A test mast rides up and down two columns on a welded carriage. This part ties the carriage together. x is across from the centre, z above ground at zero lift.

- Behind it: two sleeves, 80 mm outside, touch it along x = ±110 from z = 450 to 700. A shelf (x = ±55, z = 450 to 465) and two 12 mm ribs at x = ±40, up to z = 830, are welded on too.
- Ahead of it: two 15 mm arms at x = ±73, rooted from z = 405 to 630, and two 12 mm lugs at x = ±19.5, from z = 786 to 834.
- The arms push up with up to 23 kN together, 211 mm ahead of the front face. The lugs pull down with up to 13 kN, 70 mm ahead.
- The mast's roll adds up to 26 kN, up on one arm and down on the other.
- Travel is 170 down and 130 up, between a floor at z = 205 and a top plate at z = 1,045.
- One per machine, 4 a year; wet and muddy.

Everything meets this part square on, so a flat plate is right: 15 mm S355, laser-cut and welded. The two loads leave 23 x 0.211 - 13 x 0.070 = 3.9 kN m, which must reach the sleeves. Roll is harder on one side: the worse arm then carries 23 / 2 + 26 = 37.5 kN, which is 37.5 x 0.211 = 7.9 kN m at its root, and most of that goes to the sleeve beside it. It can be either side, so the welds of both arms and both sleeves must be sized for that.

The outline follows what is welded to it. From z = 450 to 700 it is 280 wide, 30 beyond each sleeve's line of contact, so there is a weld on both sides of that line. The arms stand only 37 mm inside those lines, which keeps the plate's own bending short.

Below, it narrows to 200 and ends at z = 395, 10 under the arms' roots. At full downward travel that is still 20 above the floor. Above, it tapers to 100 at z = 840, just enough for lugs and ribs.

Two 5.5 mm holes at x = ±73, z = 500 screw the plate down while its edges are broken on both sides. They are drilled, since 5.5 is too small for a clean laser cut through 15. The arms cover them afterwards. It is painted after welding.

The part in OpenSCAD (millimetres):

```openscad
// Carriage plate, drawn flat: y here is the brief's height z, and z here runs forward through the thickness, from its middle.

$fn = 96;

SIDES = [1, -1];
CLAMPING_HOLE = 5.5;
SLEEVE_Z = 450;
SLEEVE_L = 250;
CARRIAGE_T = 15;
CORNER_R = 10;
GIMBAL = [-31, 460];
ARM_X = 73;
CARRIAGE_CLAMPING = [for (s = SIDES) [s * ARM_X, GIMBAL[1] + 40]];  // under the arms

eps = 0.1;

function mirrored(half) =
    concat(half, [for (i = [len(half) - 1 : -1 : 0]) [-half[i][0], half[i][1]]]);

module outline(corners, r) {
    offset(r = r)
        offset(delta = -r)
            polygon(corners);
}

module plate(t) {
    translate([0, 0, -t / 2])
        linear_extrude(height = t)
            children();
}

module holes(points, d) {
    for (p = points)
        translate([p[0], p[1], -CARRIAGE_T / 2 - eps])
            cylinder(d = d, h = CARRIAGE_T + 2 * eps);
}

difference() {
    plate(CARRIAGE_T)
        outline(mirrored([
            [100, 395],
            [140, SLEEVE_Z],
            [140, SLEEVE_Z + SLEEVE_L],
            [50, 840]
        ]), CORNER_R);
    holes(CARRIAGE_CLAMPING, CLAMPING_HOLE);
}
```
